Finger grips for the arm latches of a folding drone: two per latch, 6,000 a year.

Each sits on the end of a 4.9 mm steel bar with an M2.5 thread in it, held by an M2.5 × 10 cap screw (head 4.5 mm across, 2.5 high) that should enter the bar by 5 mm. The bar moves sideways, and a thumb and finger pull both knobs together against 2.5 to 6.5 N, or about 25 N if the arm's weight still hangs on the latch. Gloves and wet hands are normal.

Measured from the bar's axis, a plate lies 12 mm above and another 18 mm below. A pivot screw head, 6.9 mm across, has its centre 13.9 mm away. Crews should spot the knobs at once, and nothing should snag.

The pull is sideways and small, so grip and weight decide. I turn the knob from 6061 bar in one chucking, part it off and anodise it red so that it shows against a dark frame.

At 9 mm diameter it stays 7.5 mm under the upper plate and about 6 mm from the pivot screw's head. It is 8.5 mm long. A rounded groove 2.5 mm wide, down to 6.5 mm diameter, keeps a wet finger from slipping off the end.

The screw head sits in a recess 5 mm across and 3.5 deep, so it lies 1 mm below the face and can't snag. That leaves 5 mm under the head, and the 10 mm screw enters the bar by the 5 mm asked. The groove ends before the recess begins, so the wall is never thinned from both sides. Both rims have 0.6 mm chamfers.

The model, in build123d:

```python
"""Latch knob."""

from build123d import *

M25, M3 = 2.5, 3.0
CLEAR = {M25: 2.7, M3: 3.2}
KNOB_D, KNOB_L, KNOB_WAIST_D, KNOB_WAIST = 9.0, 8.5, 6.5, (2.0, 4.5)
KNOB_RECESS_D, KNOB_RECESS, KNOB_EDGE = 5.0, 3.5, 0.6
UP = (Align.CENTER, Align.CENTER, Align.MIN)

with BuildPart() as knob:
    Cylinder(KNOB_D / 2, KNOB_L, align=UP)
    chamfer(knob.edges().filter_by(GeomType.CIRCLE), KNOB_EDGE)
    low, high = KNOB_WAIST
    with BuildSketch(Plane.XZ):  # finger groove
        with Locations((KNOB_WAIST_D / 2, (low + high) / 2)):
            SlotOverall(KNOB_D, high - low, align=(Align.MIN, Align.CENTER))
    revolve(axis=Axis.Z, mode=Mode.SUBTRACT)
    with Locations((0, 0, KNOB_L)):
        CounterBoreHole(CLEAR[M25] / 2, KNOB_RECESS_D / 2, KNOB_RECESS)

result = knob.part
```
